Two upright rods let the lifting frame of a pallet truck slide 120 mm on its body, and this is one of them. From the underside of the frame's lower bracket, the bracket fills 0 to 15 mm and the upper beam 357 to 377 mm, both bored 30.2 mm; two fixed composite bushes of 30 mm bore, 20 mm long, are centred at 146 and 321 mm with the lift down and 120 mm lower with it up. At the rated load the bushes press on the rod in opposite directions with up to 7 kN each. The rod goes in last, from above, and must be held from there; indoor use, 400 a year.

Composite bushes want a hard, smooth shaft, and one diameter serves bushes and seats alike, so a length of hardened and ground 30 mm bar does the job with no turning between its ends.

Bending is worst with the lift up. The couple from the bushes puts 7 x 175 / 359.5 = 3.4 kN on the rod's upper end, 166 mm from the nearer bush: 0.57 kN m on 2,650 mm³, or about 215 MPa. That is acceptable for this steel.

The rod is 377 mm long and ends flush with the bracket's underside and the beam's top. An M10 thread, 20 mm deep in the upper end, takes a screw through a cap plate on the beam, so the lower end needs no fastening. Chamfers of 1 mm lead the rod through the bushes without scraping their lining.

The part in build123d (millimetres):

```python
"""Guide rod."""

from build123d import *

HEEL_TOP = 505
GUIDE_D = 30
BRACKET_Z = 128
CORE = {3: 2.5, 4: 3.3, 5: 4.2, 6: 5, 8: 6.8, 10: 8.5, 12: 10.2, 16: 14}
TAPPED = {5: (12, 16), 8: (18, 23), 10: (20, 26), 12: (24, 31), 16: (36, 44)}  # blind holes: depth of thread and of drill
X, Y, Z = Vector(1, 0, 0), Vector(0, 1, 0), Vector(0, 0, 1)
UP = (Align.CENTER, Align.CENTER, Align.MIN)


def on(x, y, z, up=Z, along=None):
    """A place: the piece's z points to up, its x to along."""
    return Location(Plane((x, y, z), x_dir=along or (Y if abs(up.X) > 0.9 else X), z_dir=up))


def outline(corners):
    """A sketch through corners (x, y), or (x, y, radius) where they are round."""
    points = [c[:2] for c in corners]
    turning = sum(a[0] * b[1] - a[1] * b[0] for a, b in zip(points, points[1:] + points[:1]))
    with BuildSketch() as flat:
        Polygon(*(points if turning > 0 else points[::-1]), align=None)
        for x, y, radius in (c for c in corners if len(c) == 3 and c[2]):
            fillet(flat.vertices().sort_by_distance((x, y, 0))[0], radius)
    return flat.sketch


def blind(diameter, depth, core=None, drilled=None):
    """What a drill (and a tap or reamer, to depth) takes out under z = 0."""
    core, drilled = core or diameter, drilled or depth
    corners = [(0, 0), (diameter / 2, 0), (diameter / 2, -depth), (core / 2, -depth), (core / 2, -drilled), (0, -drilled - 0.3 * core)]
    with BuildPart() as hole:
        revolve(Plane.XZ * outline(list(dict.fromkeys(corners))), Axis.Z)
    return hole.part


def tap_hole(d):
    return blind(d, TAPPED[d][0], CORE[d], TAPPED[d][1])


def shaft(diameter, length):
    """A length of ground bar with chamfered ends, from z = 0."""
    with BuildPart() as bar:
        Cylinder(diameter / 2, length, align=UP)
        chamfer(bar.edges().filter_by(GeomType.CIRCLE), 1)
    return bar.part


with BuildPart() as rod:
    add(shaft(GUIDE_D, HEEL_TOP - BRACKET_Z))
    add(on(0, 0, HEEL_TOP - BRACKET_Z) * tap_hole(10), mode=Mode.SUBTRACT)

result = rod.part
```
